Needed: the visible outer half of a toy robot's hollow arm, 40,000 a year. Datum: shoulder pivot at the arm's face toward the torso; x outward, z up, in mm.

- It closes against a tray 0.22 thick. Inside, the tray is 17.9 deep from z = 7.2 to -24.5, narrows to 13.9 at z = -29 and ends at z = -54.2.
- The tray has slots 0.8 x 3.3 at y = ±8.4, z = -3 and y = ±6.4, z = -43. The space behind it is free for 5 mm.
- The pivot's end, 3.6 wide, reaches x = 3.2 and turns freely inside.
- A claw 5 wide leaves the wrist between x = 3.3 and 4.3.
- Below z = -29 a turning key passes outside, so nothing there may stand beyond x = 8.
- Printed before forming, soft to the touch, closed last.

What limits this shape is the key, so the arm steps. It is 10.8 mm thick at the shoulder and slopes in at the elbow to a forearm of 7.6 mm, under the 8 mm limit. The step also makes it read as an arm.

The shell is drawn in two steps from printed 0.22 mm DC01. Elbow bends of 3 mm radius and outer edges of 1.2 mm let the sheet flow and leave nothing sharp. In outline it is 0.2 mm smaller a side than the tray, so it drops in and its cut rim is hidden.

Four 3 mm tabs continue from the rim, pass through the tray's slots and fold toward each other behind it. They are left straight until the pivot and claw are in, because the arm cannot be reached inside after that. A notch 5.3 mm wide at the wrist lets the claw out.

The model, in build123d:

```python
"""Outer arm shell."""

from math import radians, tan
from build123d import *

TIN = 0.22
TAB_R = 0.15  # inside tabs and flaps
TIP_R = 0.8  # corners of tabs and flaps
TAB_W, TAB_L = 3, 2.2
SLOT_PLAY = 0.3
RUN_OUT = 2  # a drawn wall is this much longer before it is trimmed
ARM_TOP, ELBOW_TOP, ELBOW_END, WRIST = 7, -24.5, -29, -54
UPPER_ARM_T, ELBOW_T, FOREARM_T, UPPER_ARM_D, FOREARM_D = 10.8, 10.2, 7.6, 17.5, 13.5
ARM_CORNER, ARM_EDGE_R, ELBOW_R = 2, 1.2, 3
LID_H = 3.3
ARM_RIM = 0.3
ARM_TABS = ((UPPER_ARM_D, -3), (FOREARM_D, -43))  # the arm's depth there, and the height
CLAW_T = 1
CLAW_NECK = 5
SIGNS = (-1, 1)


def fold(plane, points, width, t=TIN, r=TAB_R, tip=TIP_R, unfold=0):
    """A bent strip whose middle runs through the points. Its last corners are round; unfold leaves so many of its last bends straight."""
    path = [Vector(p) for p in points]
    for _ in range(unfold):
        a, b, c = path[-3:]
        turn = radians((b - a).get_angle(c - b))
        path[-2:] = [b + (b - a).normalized() * ((c - b).length - (r + t / 2) * (2 * tan(turn / 2) - turn))]
    left = [Vector(0, 0, 1).cross(b - a).normalized() for a, b in zip(path, path[1:])]
    mitres = [left[0], *((m + n) / (1 + m.dot(n)) for m, n in zip(left, left[1:])), left[-1]]
    with BuildPart() as strip:
        with BuildSketch(plane):
            sides = {s: [p + m * s * t / 2 for p, m in zip(path, mitres)] for s in SIGNS}
            with BuildLine():
                Polyline(*sides[-1], *reversed(sides[1]), close=True)
            make_face()
            for k, (m, n) in enumerate(zip(left, left[1:]), 1):
                for s in SIGNS:
                    fillet(vertices().sort_by_distance(sides[s][k])[0], r if s * m.cross(n).Z > 0 else r + t)
        extrude(amount=width / 2, both=True)
        if tip:
            fillet([strip.edges().sort_by(lambda e: (e.center() - plane.from_local_coords(path[-1] + Vector(0, 0, s * width / 2))).length)[0] for s in SIGNS], tip)
    return strip.part


def block(x, y, z):
    """A box between the ends given along each axis."""
    with BuildPart() as box:
        with Locations((sum(x) / 2, sum(y) / 2, sum(z) / 2)):
            Box(*(abs(b - a) for a, b in (x, y, z)))
    return box.part


def arm_outline(inset):
    upper, lower = UPPER_ARM_D / 2, FOREARM_D / 2
    half = [(lower, WRIST), (lower, ELBOW_END), (upper, ELBOW_TOP), (upper, ARM_TOP)]
    with BuildSketch() as outline:
        Polygon(*half, *((-y, z) for y, z in reversed(half)), align=None)
        if inset:
            offset(amount=-inset, kind=Kind.INTERSECTION)
        wrist, hollow, elbow, shoulder = outline.vertices().group_by(Axis.Y)
        fillet(wrist + shoulder, ARM_CORNER - inset)
        fillet(hollow, ELBOW_R + inset)
        fillet(elbow, ELBOW_R - inset)
    return outline.sketch


def arm_form(inset):
    """The outer shell's outside or inside: a thick upper arm that steps down to the forearm."""
    start, low, high = -TAB_L - 2 * RUN_OUT, WRIST - RUN_OUT, ARM_TOP + RUN_OUT
    with BuildPart() as form:
        with BuildSketch(Plane.YZ.offset(start)):
            add(arm_outline(inset))
        extrude(amount=UPPER_ARM_T - start + RUN_OUT)
        with BuildSketch(Plane.XZ) as side:
            Polygon((2 * start, low), (FOREARM_T, low), (FOREARM_T, ELBOW_END), (ELBOW_T, ELBOW_TOP), (UPPER_ARM_T, high), (2 * start, high), align=None)
            if inset:
                offset(amount=-inset, kind=Kind.INTERSECTION)
            _, hollow, elbow, _ = side.vertices().group_by(Axis.Y)
            fillet(hollow, ELBOW_R + inset)
            fillet(elbow, ELBOW_R - inset)
        extrude(amount=UPPER_ARM_D, both=True, mode=Mode.INTERSECT)
        walls = form.faces().filter_by(lambda f: f.bounding_box().min.X < 0).edges()
        fillet(walls.filter_by(lambda e: min((e @ 0).X, (e @ 1).X) > 0), ARM_EDGE_R - inset)
    return form.part


folded = True

with BuildPart() as shell:
    add(arm_form(0))
    add(arm_form(TIN), mode=Mode.SUBTRACT)
    split(bisect_by=Plane.YZ.offset(ARM_RIM))
    add(block((0, LID_H + CLAW_T), (-(CLAW_NECK + SLOT_PLAY) / 2, (CLAW_NECK + SLOT_PLAY) / 2), (WRIST - TIN, WRIST + 2 * TIN)), mode=Mode.SUBTRACT)
    for depth, z in ARM_TABS:
        for s in SIGNS:
            y = s * (depth - TIN) / 2
            add(fold(Plane.XY.offset(z), [(ARM_RIM, y), (-TIN / 2, y), (-TIN / 2, y - s * TAB_L)], TAB_W, unfold=not folded))

result = shell.part
```
